- Centres the rotating bell of a drone motor in its two bearings; the propeller hangs below.
- Datum: lower face of the bell, z up.
- Bell: 8.00 mm bore, z 0 to 6. Motor torque goes from bell to propeller hub by their own screws.
- Propeller hub: 10 mm centre hole, z -2.5 to 0, to be centred on the shaft.
- Bearings 8 x 16 x 5 at z 6 to 11 and 24 to 29, with a spacer between their inner rings.
- A washer and an M4 button screw close the stack from above.
- Thrust 44 N upward at 4,400 rpm; at rest the rotor's weight hangs on the shaft.
- Rain and washing spray.
- 400 a year.

With no torque to carry, the shaft needs only true seats and a way to hold the stack together. All seats are turned in one chucking, so they share an axis. Stainless 303 cuts freely and stands the spray.

- A flange of 9.94 mm, 2 mm thick, sits under the bell. It carries the bell's weight at rest, and centres the hub in its 10 mm hole.
- The next 5.5 mm are 8.03 mm in diameter, a press fit of 0.03 in the bell.
- From there up it is 8.00 mm, for bearings and spacer.
- The top ends at z 28.5, 0.5 mm below the upper bearing's nominal face, so that the washer bears on the inner ring and not on the shaft. Bearings of normal class may each be 0.12 mm narrow, which brings the face down to z 28.76; at least 0.26 mm then stays free. With a gap of only 0.1 mm, the washer could land on the shaft and leave the inner rings loose.

The M4 thread is 8.5 mm deep, with the drill running 2 mm further for the tap.

CAD program (OpenSCAD, mm):

```openscad
// Motor shaft. z is up; the brief's datum, the bell's lower face, lies at z = -53 here.

$fn = 96;
eps = 0.01;

BASE_END = -47;
SHAFT_D = 8;
MOTOR_BEARING = [8, 16, 5, 10.6];
UPPER_BEARING = -29;
BELL_END = -53;
CORE = 3.3;  // M4 tap drill

SHAFT_TOP = UPPER_BEARING + MOTOR_BEARING[2] - 0.5;  // stays clear of the washer when both bearings are 0.12 narrow

r = SHAFT_D / 2;

// A flat-bottomed hole, down from the origin.
module hole(d, depth) {
    translate([0, 0, -depth])
        cylinder(d = d, h = depth + eps);
}

// Tapped holes: the thread at its major diameter, the tap drill beyond it.
module tapped(d, depth, core, drilled) {
    hole(d, depth);
    hole(core, drilled);
}

difference() {
    rotate_extrude()
        polygon([
            [0, BELL_END - 2],
            [4.7, BELL_END - 2],
            [4.97, BELL_END - 1.7],
            [4.97, BELL_END],
            [r + 0.015, BELL_END],
            [r + 0.015, BASE_END - 0.5],
            [r, BASE_END - 0.4],
            [r, SHAFT_TOP - 0.4],
            [r - 0.4, SHAFT_TOP],
            [0, SHAFT_TOP]
        ]);
    translate([0, 0, SHAFT_TOP])
        tapped(4, 8.5, CORE, 10.5);
}
```
